Copper foil 90 mm high and 1.6 mm thick is wound round this part, which then slides over a laminated steel leg of 60 x 120 mm in a power choke. The leg stands between two yokes whose faces are 106 mm apart, and the coil sits midway between them. The coil's start lead, a copper bar of 40 x 5 mm, lies between the foil and one narrow face of this part. It leaves downward in front of the lower yoke, which is flush with the leg there, and bends away from this part with an outer radius of 10 mm, starting 6 mm above the yoke's upper face. Core and yokes are earthed while the foil is at up to 679 V, so 6.8 mm of creepage is needed; the coil may reach 155 °C before a switch trips, and the finished choke is varnished. With two in each choke, 4,000 are made a year.

The sleeve has to insulate, stay firm at 155 °C and give the foil a shape to be wound on. Glass cloth wound on a mandrel and bonded with resin does all three, and the mandrel is the only tool.

The opening is 61 x 121 mm, 0.5 mm clear of the leg on every side, which allows for an uneven stack. The wall is 5.5 mm, so the outside measures 72 x 132 mm. Its corners have a radius of 6 mm, and the foil goes round them without a sharp fold.

The sleeve is 105.5 mm high, which leaves it 0.5 mm of play between the yokes. At the full 106 mm, one cut 0.3 mm too long would hold the upper yoke off the leg and its 5 mm gap shims. No straight path is left from the foil's edge to the leg. Along the sleeve's face the coil ends 8 mm from each yoke, more than the 6.8 mm asked. The start lead comes lower, but it bends away and is 1.4 mm from the sleeve's lower edge, even where the sleeve sits 0.5 mm above the lower yoke. With the 5.5 mm wall and the 0.5 mm of play behind it, that leaves 7.4 mm to the yoke, which is also enough.

The model, in build123d:

```python
"""Coil former."""

import math
from build123d import *

CORE_W = 60
STACK = 120
LEG_H = 96
GAP = 5
WINDOW_H = LEG_H + 2 * GAP
FORMER_W, FORMER_D, FORMER_R = 72, 132, 6
FORMER_H = WINDOW_H - 0.5  # the play keeps it from holding the upper yoke off the leg


def plane(axis, at):
    """The plane square to an axis. Sketches on it read (y, z), (x, z) or (x, y)."""
    return {"X": Plane.YZ.offset(at), "Y": Plane.XZ.offset(-at), "Z": Plane.XY.offset(at)}[axis]


def pad(axis, start, end, sketch, mode=Mode.ADD, taper=0):
    """Extrudes a sketch from one coordinate to another."""
    way = Vector(*(axis == name for name in "XYZ")) * math.copysign(1, end - start)
    extrude(plane(axis, start) * sketch, amount=abs(end - start), dir=way, taper=taper, mode=mode)


def cut(axis, start, end, sketch, taper=0):
    pad(axis, start, end, sketch, Mode.SUBTRACT, taper)


def rects(w, h, points=((0, 0),), r=0):
    with BuildSketch() as sketch:
        with Locations(*points):
            RectangleRounded(w, h, r) if r else Rectangle(w, h)
    return sketch.sketch


with BuildPart() as part:
    pad("Z", 0, FORMER_H, rects(FORMER_W, FORMER_D, r=FORMER_R))
    cut("Z", 0, FORMER_H, rects(CORE_W + 1, STACK + 1, r=0.5))

result = part.part
```
